Two battery leads enter the electronics body of a spraying drone through its floor, and we need something to close the hole round them. The floor is 3 mm thick and the hole is 25 mm across. Take the hole's centre on the floor's inner face as datum. The leads are 6 mm in diameter, run straight up, and stand at 4.5 mm either side of the centre. Inside, another fitting leaves 7 mm free above the floor; below there is open air. The body is hosed down daily and must hold IP65, in sun and with farm chemicals about. The leads carry about 76 A in hover and shake with the airframe. It must go in by hand from inside. 3,000 a year.

The hole and both leads have to be sealed at once, so I use one EPDM bung, which stands water, sun and warm leads. The body is 26 mm across, 1 mm over the hole. Pushing it in squeezes the rubber onto the two 6 mm bores, so these can be moulded at the leads' own size and still grip. They leave 3 mm of rubber between them and 5.5 mm outside.

The bung is 5.5 mm long, so it passes right through the 3 mm floor, and its last 0.8 mm tapers to 24.4 mm to find the hole. A flange 27.6 mm across and 1 mm thick stops it on the inner face, well within the 7 mm of room. It is pressed in a mould that parts under that flange.

CAD program (CadQuery, mm):

```python
"""Battery gland."""

import cadquery as cq

LEAD_HOLE_D = 25
BATTERY_LEADS = ((0, -4.5, 6), (0, 4.5, 6))  # x, y and diameter of each lead in its gland
hole = LEAD_HOLE_D
leads = BATTERY_LEADS

r, length = hole / 2, 5.5
bung = (
    cq.Workplane("XZ")
    .polyline([(0, 1), (r + 1.3, 1), (r + 1.3, 0), (r + 0.5, 0), (r + 0.5, 0.8 - length), (r - 0.3, -length), (0, -length)])
    .close()
    .revolve(360, (0, 0, 0), (0, 1, 0))
)
for x, y, d in leads:
    bung = bung.faces(">Z").workplane(origin=(0, 0, 0)).center(x, y).hole(d)

result = bung
```
